This part surrounds the propeller of a pool robot's pump. It lets water in from all sides below and leads it up past the blades.

Heights are from the tops of four screw bosses, which stand on a 58 mm square around the pump's axis and take 4 mm screws. A 28 mm seal carrier rises to 5 mm on the axis. The propeller is 64 mm across; its blades lie between 27 and 43 mm. A deck 2.5 mm thick closes the suction chamber with its underside at 28 mm and has a 74 mm hole for this part. Above the deck an outlet piece with a 66 mm bore slips over ours. Its socket narrows to 71.4 mm at 53.4 mm height, and two opposite keys, 4 mm wide, hang from there down to 49 mm.

The inlet must not be tighter than the bore. Clean, chlorinated water; 40,000 a year.

I make it one PP moulding of three zones: a foot ring, a ring of bars, and a tube round the propeller. The foot is 94 mm across and 3 mm thick, which takes in the four screws.

Twenty bars leave a 20 mm high inlet. At their inner faces about 188 mm of the circumference stays open, so 38 cm² face the bore's 34 cm². The bars end 1 mm under the deck.

The tube's bore is 66 mm at the top and widens slightly toward its foot, so it is 1.2 to 1.4 mm clear of the blades. Its top stands at 53 mm with two 4.6 mm notches for the keys.

The bars stand outside the tube's radius and join it only over its lowest 4 mm. Seen along the axis nothing hides behind anything else, so cavity and core shut on each other in the windows and no slide is needed.

CAD program (FreeCAD, mm):

```python
"""Pump cage. Inner guide: a foot ring, twenty bars between which the water enters, and the impeller's shroud, which rises through the deck. z runs up the pump's axis; the tops of the screw bosses lie at z = 175."""

import math
import FreeCAD as App
import Part
from FreeCAD import Vector

WALL, STOUT_WALL, RIB = 2.5, 3, 2
FINE_DRAFT = 0.75
PLAY = 0.3  # on each side of a key
CLEAR = 4.5
OUTLET_BORE = 66
TOWER_SCREW = 29
CAGE = 94
CAGE_Z = 175
SHROUD_Z = 198
SHROUD_TOP = 228
GUIDE_KEY = 4
BASKET_TOP = 207.5
SEAT_Z = BASKET_TOP - RIB  # the deck's top face


def lean(height, draft=FINE_DRAFT):
    return abs(height) * math.tan(math.radians(draft))


def panel(x0, x1, y0, y1, z):
    return Part.makePolygon([Vector(x0, y0, z), Vector(x1, y0, z), Vector(x1, y1, z), Vector(x0, y1, z), Vector(x0, y0, z)])


def pad(x0, x1, y0, y1, root, tip):
    """A drafted block that has these sizes at its tip."""
    more = lean(tip - root)
    wires = [(root, panel(x0 - more, x1 + more, y0 - more, y1 + more, root)), (tip, panel(x0, x1, y0, y1, tip))]
    wires.sort(key=lambda w: w[0])
    return Part.makeLoft([w[1] for w in wires], True, True)


def peg(d, root, tip):
    """A boss or a cored hole along z that has the diameter d at its tip."""
    return Part.makeCone(d / 2 + lean(tip - root), d / 2, tip - root, Vector(0, 0, root))


def turned(profile):
    """A solid about z from (radius, z)."""
    points = [Vector(r, 0, z) for r, z in profile]
    face = Part.Face(Part.makePolygon(points + points[:1]))
    return face.revolve(Vector(0, 0, 0), Vector(0, 0, 1), 360)


def around(solid, count):
    return [solid.rotated(Vector(0, 0, 0), Vector(0, 0, 1), 360 * k / count) for k in range(count)]


SHROUD = OUTLET_BORE / 2 + WALL


def cage_throat():
    return peg(2 * SHROUD + 1, CAGE_Z, SHROUD_Z)


def guide_slots():
    return around(pad(OUTLET_BORE / 2 - 1, SHROUD + 2, -GUIDE_KEY / 2 - PLAY, GUIDE_KEY / 2 + PLAY, SHROUD_TOP + 1, SHROUD_TOP - GUIDE_KEY - 0.5), 2)


bore = OUTLET_BORE / 2
cage = Part.makeCylinder(CAGE / 2, STOUT_WALL, Vector(0, 0, CAGE_Z))
for x in (-TOWER_SCREW, TOWER_SCREW):
    for y in (-TOWER_SCREW, TOWER_SCREW):
        cage = cage.cut(Part.makeCylinder(CLEAR / 2, STOUT_WALL + 2, Vector(x, y, CAGE_Z - 1)))
cage = cage.multiFuse(around(pad(SHROUD - 1, 40.5, -0.8, 0.8, CAGE_Z, SEAT_Z - WALL - 1), 20)).removeSplitter()
cage = cage.cut(cage_throat())
cage = cage.fuse(turned([(bore + 0.9, SHROUD_Z), (SHROUD + 0.5, SHROUD_Z), (SHROUD, SHROUD_TOP - 0.5), (SHROUD - 0.5, SHROUD_TOP), (bore, SHROUD_TOP), (bore + 0.45, SHROUD_Z + 1)])).removeSplitter()
for slot in guide_slots():
    cage = cage.cut(slot)

result = cage.removeSplitter()
Part.show(result)
```
